- Two of these and a round bar form the folding carrying handle of a 9 kg robot.
- Datum: the pivot axis; distances backward and up, with the arm folded back, in mm.
- Pivot: a shouldered bolt from outside, with an M5 end 5.9 long, that has to turn with the arm. A wave washer lies between arm and rail.
- Bar: Ø12, threaded M4 at its ends, held between the arms.
- Folded back, the handle rests on a flat tail plate 12 below the pivot. The plate's solid edge strip runs beneath the arm.
- Swung forward, the bar must clear a camera box that reaches 48 ahead of the pivot and 10 above it. Upright, a hand needs 45 between box and bar.
- Load: 88 N along each arm, which is twice its share of the weight.
- Outdoor dirt and spray; 60 a year.

Hand room sets the length. With 69 mm from pivot to bar, the upright handle leaves 69 − 6 − 10 = 53 mm above the camera box, and the bar swings well clear of the box's front.

Strength hardly matters: 88 N on the 54 mm² beside the pivot thread is under 2 MPa. The joints set the thickness instead. At 6 mm the arm takes the whole M5 end of the pivot bolt. It also has room for a countersink on both faces at the bar's hole, each 2.2 mm deep, with 1.5 mm left between them. Sunk from both sides, one part serves left and right.

A foot 8 mm wide near the bar reaches down to the tail plate and holds the bar 6 mm above it. The arm is 14 mm wide with round ends, and is milled with its foot from 6061-T6 flat bar.

The part in build123d (millimetres):

```python
"""Handle arm."""

import functools
import math
from build123d import *

SIDE_CORNER = 3.2
G18 = 9.73  # ISO 228 G1/8
DECK = 50
SOCKET_THREAD = 16
TAIL_T = 4
PIVOT = (61, 66)
PIVOT_THREAD = 5
ARM_L = 69
ARM_W = 14
ARM_T = 6
FOOT_W = 8
VALVE_THREAD = 10
THREADS = {2: (0.4, 1.6, 2.4), 2.5: (0.45, 2.05, 2.9), 3: (0.5, 2.5, 3.4), 4: (0.7, 3.3, 4.5), 5: (0.8, 4.2, 5.5), 6: (1, 5, 6.6),
           G18: (0.907, 8.8, 10), VALVE_THREAD: (1, 9, 11), SOCKET_THREAD: (1.5, 14.5, 17)}
HEADS = {"ISO4762": {2: (3.8, 2, 1.5), 2.5: (4.5, 2.5, 2), 3: (5.5, 3, 2.5), 4: (7, 4, 3)},
         "ISO7380": {3: (5.7, 1.65, 2), 5: (9.5, 2.75, 3)},
         "ISO10642": {2.5: (5.6, 1.55, 1.5), 3: (6.72, 1.86, 2), 4: (8.96, 2.48, 2.5)},
         "ISO7045": {2: (4, 1.6, 1.2)},
         "ISO4026": {3: (3, 0, 1.5), 4: (4, 0, 2)}}
HANG = (Align.CENTER, Align.CENTER, Align.MAX)


def on_z(z, out, spots):
    return [Location(Plane((x, y, z), x_dir=(1, 0, 0), z_dir=(0, 0, out))) for x, y in spots]


def drill(places, d, depth):
    with Locations(*places):
        Cylinder(d / 2, depth, align=HANG, mode=Mode.SUBTRACT)


def clear(places, d, depth):
    drill(places, THREADS[d][2], depth)


def cone(places, d, small):
    with Locations(*places):
        Cone(small / 2, d / 2, (d - small) / 2, align=HANG, mode=Mode.SUBTRACT)


def sunk_d(d):
    return round(HEADS["ISO10642"][d][0], 2)


def countersink(places, d, depth):
    clear(places, d, depth)
    cone(places, sunk_d(d), THREADS[d][2])


def outline(points, radius=0):
    with BuildSketch() as sketch:
        area = sum(a[0] * b[1] - b[0] * a[1] for a, b in zip(points, [*points[1:], points[0]]))
        Polygon(*(points if area > 0 else points[::-1]), align=None)
        if radius:
            fillet(sketch.vertices(), radius)
    return sketch.sketch


def block(x0, x1, y0, y1, radius=0):
    return outline([(x0, y0), (x1, y0), (x1, y1), (x0, y1)], radius)


def grown(sketch, by):
    shape = Sketch([Face(face.outer_wire().offset_2d(by)) for face in sketch.faces()])
    islands = [Face(wire.offset_2d(-by)) for face in sketch.faces() for wire in face.inner_wires()]
    return shape - islands if islands else shape


def blended(shape, radius):
    """The shape with the radius that a cutter leaves in its inside corners."""
    return grown(grown(shape, radius), -radius)


def upright(sketch, z0, z1, mode=Mode.ADD):
    """Extrudes a sketch in (X, Y) from z0 to z1."""
    extrude(Pos(0, 0, z0) * sketch, amount=abs(z1 - z0), dir=(0, 0, math.copysign(1, z1 - z0)), mode=mode)


@functools.cache
def arm_outline():
    drop = PIVOT[1] - DECK - TAIL_T
    with BuildSketch() as shape:
        SlotCenterPoint((ARM_L / 2, 0), (0, 0), ARM_W)
        add(block(ARM_L - FOOT_W - 5, ARM_L - 5, -drop, 0, 1.5))  # a foot that rests on the tail plate
    return blended(shape.sketch, SIDE_CORNER)


with BuildPart() as arm:
    upright(arm_outline(), 0, ARM_T)
    drill(on_z(ARM_T, 1, [(0, 0)]), PIVOT_THREAD, ARM_T)
    for z, out in ((ARM_T, 1), (0, -1)):  # sunk from both sides, so that one arm serves left and right
        countersink(on_z(z, out, [(ARM_L, 0)]), 4, ARM_T)

result = arm.part
```
